The pump of a chiller sits at the front of a shelf with its outlet facing down; the pipework to the laser starts at the rear. This pipe joins them.

Coordinates: x back from the cabinet's front edge, y left from the centre line, z from the floor. At the pump, a 5/8 compression fitting opens downward at x 240, y −180. The pipe bottoms at z 529, and the nut covers its first 18. At the rear, a tee opens downward at x 680, y −218; the pipe bottoms at z 523 in a brazing socket with a bore of 16, 12 deep.

The shelf's underside is z 528, with openings at both places, and the compressor below reaches z 432. A hanger from the shelf will hold the pipe partway. Water or glycol, 12.5 l/min, up to 6.9 bar. 1,500 a year.

Both ends face down, so the pipe is a wide, flat U under the shelf: 51 down, 442 to the rear and 45 up. The long run slants by 38 sideways, which takes up the offset between the ends without a third bend.

I put the run at z 478. With a bend radius of 24, that leaves 27 of straight pipe at the pump, where the nut needs 18, and 21 at the tee, where the socket takes 12. Higher up, the nut would meet the bend. Below, 38 remain to the compressor.

Copper tube of 15.88 × 1 suits the compression fitting and the brazed socket alike, and neither water nor glycol harms it. The water moves at 1.4 m/s, so little pressure is lost. At 6.9 bar the wall carries 0.69 × 13.88 / 2 = 5 MPa.

The model, in build123d:

```python
"""Supply pipe."""

from build123d import *

DOWN = (0, 0, -1)
LEFT = (0, 1, 0)
CUT = Mode.SUBTRACT
DECK = 530
PIPE_D = 15.88
TEE_SEAT = 9
PUMP_X, PUMP_Y, SHAFT_HEIGHT = 200, -152, 76.2  # NEMA 48
PUMP_Z = DECK + SHAFT_HEIGHT
LEG_X = 40
LEG_Y = 28
LEG_L = 68
RUN_Z = 478
RISER_X = 680
WELL_Z = 532
WELL_Y = -218


def piped(points, d, wall, r):
    """A tube along a line of points, with bends of radius r."""
    with BuildLine() as path:
        FilletPolyline(*points, radius=r) if len(points) > 2 else Line(*points)
    with BuildSketch(Plane(points[0], z_dir=Vector(points[1]) - Vector(points[0]))) as section:
        Circle(d / 2)
        if wall:
            Circle(d / 2 - wall, mode=CUT)
    sweep(section.sketch, path.wire())


def shifted(point, x=0, y=0, z=0):
    return (point[0] + x, point[1] + y, point[2] + z)


def in_tee(at, way):
    """Where the tube ends that leaves a tee that way."""
    return tuple(Vector(at) + Vector(way) * TEE_SEAT)


CONNECTOR_SEAT = 9
PUMP_OUT, PUMP_IN = [(PUMP_X + LEG_X, PUMP_Y + s * LEG_Y, PUMP_Z - LEG_L) for s in (-1, 1)]
SUPPLY_TAP = ((RISER_X, WELL_Y, WELL_Z), LEFT)
SUPPLY_PIPE = ([shifted(PUMP_OUT, z=-CONNECTOR_SEAT), (*PUMP_OUT[:2], RUN_Z), (RISER_X, WELL_Y, RUN_Z), in_tee(SUPPLY_TAP[0], DOWN)], PIPE_D, 1, 24)
line = SUPPLY_PIPE

with BuildPart() as tube:
    piped(*line)

result = tube.part
```
